This is the cutting bar of a slope mower with a nominal 550 mm swath. It turns clockwise, seen from above, under a round deck and must cut grass and light scrub and lift the clippings to be cut again.

- Speed 3,000 rpm; driving torque 14 N·m at most.
- The shaft's end screw is M10, on the axis. A 44 mm washer presses the bar up against a flat driver.
- Two M5 shear bolts, 32 mm to each side of the axis, pass through 5.3 mm holes in the driver. They shear at about 220 N·m; friction under the washer adds about 80.
- The deck's wall is at a radius of 282 mm.
- Fixed pieces begin 42 mm above the bar's underside.
- It strikes stones and stumps, and is reground by the owner.
- 400 a year, besides spares.

Stones and regrinding ask for a steel that is hard but not brittle: 42CrMo4, hardened to about 44 HRC. At this volume a laser-cut blank with folded wings needs no forging die.

The bar is 4 mm thick and spans 548 mm, 8 mm clear of the wall. Each end widens by 9 mm at the front to carry the cutting edge, ground at 25 degrees with a 0.4 mm land. Behind it a wing rises at 30 degrees and throws clippings upward. It is bent with a 10 mm inside radius before hardening.

At 3,000 rpm each half pulls outward with about 9 kN. The weakest section, at the 10.5 mm centre hole, is 39.5 × 4 = 158 mm², so the stress is 57 MPa.

The inside corner where each wing's inner end meets the bar, 168 mm from the axis, has a 5 mm radius. In steel this hard a crack can start at a sharp corner, in quenching or under stones, and throw off the blade's end. The 9 mm of flat between the bar's rear edge and the bend has room for the radius. The corner at the wing's outer end and the one where the front widens are rounded alike.

The two 5.3 mm holes fit the shear bolts closely. The edges are ground until the blade balances, and it is blackened.

CAD program (FreeCAD, mm):

```python
"""Blade."""

from math import cos, radians, sin, sqrt, tan
import FreeCAD as App
import Part
from FreeCAD import Vector

PLATE = 4
BLADE_R = 274
BLADE_W = 50
BLADE_BOLT = 32
SHEAR_HOLE = 5.3
EDGE_X, EDGE_Y, EDGE_LAND, EDGE_ANGLE = 130, 34, 0.4, 25
WING_X, WING_ROOT, WING_L, WING_ANGLE, WING_BEND = (168, 266), 38, 22, 30, 10
CORNER_R = 5  # of the blank's inside corners, where hard steel would crack


def polar(r, angle, centre=(0, 0)):
    return centre[0] + r * cos(radians(angle)), centre[1] + r * sin(radians(angle))


def half_turn(shape):
    return shape.rotated(Vector(0, 0, 0), Vector(0, 0, 1), 180)


def folded_wing():
    """The wing's folded sheet, with its section across the blade."""
    outer = WING_BEND + PLATE
    centre = (WING_ROOT - outer * tan(radians(WING_ANGLE / 2)), outer)
    tip = polar(WING_L, WING_ANGLE, (WING_ROOT, 0))

    def point(p):
        return Vector(WING_X[0], p[0], p[1])

    def bend(r):
        return [point(polar(r, a - 90, centre)) for a in (0, WING_ANGLE / 2, WING_ANGLE)]

    face, back = bend(outer), bend(WING_BEND)
    tip_face, tip_back = point(tip), point(polar(PLATE, WING_ANGLE + 90, tip))
    root_face, root_back = point((0, 0)), point((0, PLATE))
    section = Part.Wire([
        Part.LineSegment(root_face, face[0]).toShape(),
        Part.Arc(*face).toShape(),
        Part.LineSegment(face[2], tip_face).toShape(),
        Part.LineSegment(tip_face, tip_back).toShape(),
        Part.LineSegment(tip_back, back[2]).toShape(),
        Part.Arc(*back[::-1]).toShape(),
        Part.LineSegment(back[0], root_back).toShape(),
        Part.LineSegment(root_back, root_face).toShape(),
    ])
    return Part.Face(section).extrude(Vector(WING_X[1] - WING_X[0], 0, 0))


def blade_blank():
    """Turns clockwise from above: each end has its edge ahead and its wing behind."""
    half = BLADE_W / 2
    back_corner = Vector(sqrt(BLADE_R**2 - half**2), half, 0)
    edge_corner = Vector(sqrt(BLADE_R**2 - EDGE_Y**2), -EDGE_Y, 0)
    sides = Part.makePolygon([
        back_corner,
        Vector(0, half, 0),
        Vector(0, -half, 0),
        Vector(EDGE_X - 15, -half, 0),
        Vector(EDGE_X, -EDGE_Y, 0),
        edge_corner,
    ])
    tip = Part.Arc(edge_corner, Vector(BLADE_R, 0, 0), back_corner).toShape()
    bar = Part.Face(Part.Wire(sides.Edges + [tip])).extrude(Vector(0, 0, PLATE))
    end = bar.fuse(folded_wing()).removeSplitter()

    # the bar's inside corner, and where the wing's ends meet the bar
    corners = [Vector(x, y, PLATE / 2) for x, y in ((EDGE_X - 15, -half), (WING_X[0], half), (WING_X[1], half))]
    edges = [e for e in end.Edges if any(e.CenterOfMass.distanceToPoint(c) < 0.001 for c in corners)]
    end = end.makeFillet(CORNER_R, edges)

    blank = end.fuse(half_turn(end)).removeSplitter()
    holes = [Part.makeCylinder(5.25, PLATE + 2, Vector(0, 0, -1))]
    for x in (-BLADE_BOLT, BLADE_BOLT):
        holes.append(Part.makeCylinder(SHEAR_HOLE / 2, PLATE + 2, Vector(x, 0, -1)))
    return blank.cut(holes)


run = PLATE / tan(radians(EDGE_ANGLE))
bevel_x = EDGE_X - 20
bevel = Part.Face(Part.makePolygon([
    Vector(bevel_x, -EDGE_Y, EDGE_LAND),
    Vector(bevel_x, run - EDGE_Y, EDGE_LAND + PLATE),
    Vector(bevel_x, -EDGE_Y, EDGE_LAND + PLATE),
    Vector(bevel_x, -EDGE_Y, EDGE_LAND),
])).extrude(Vector(BLADE_R, 0, 0))

result = blade_blank().cut([bevel, half_turn(bevel)]).removeSplitter()
Part.show(result)
```
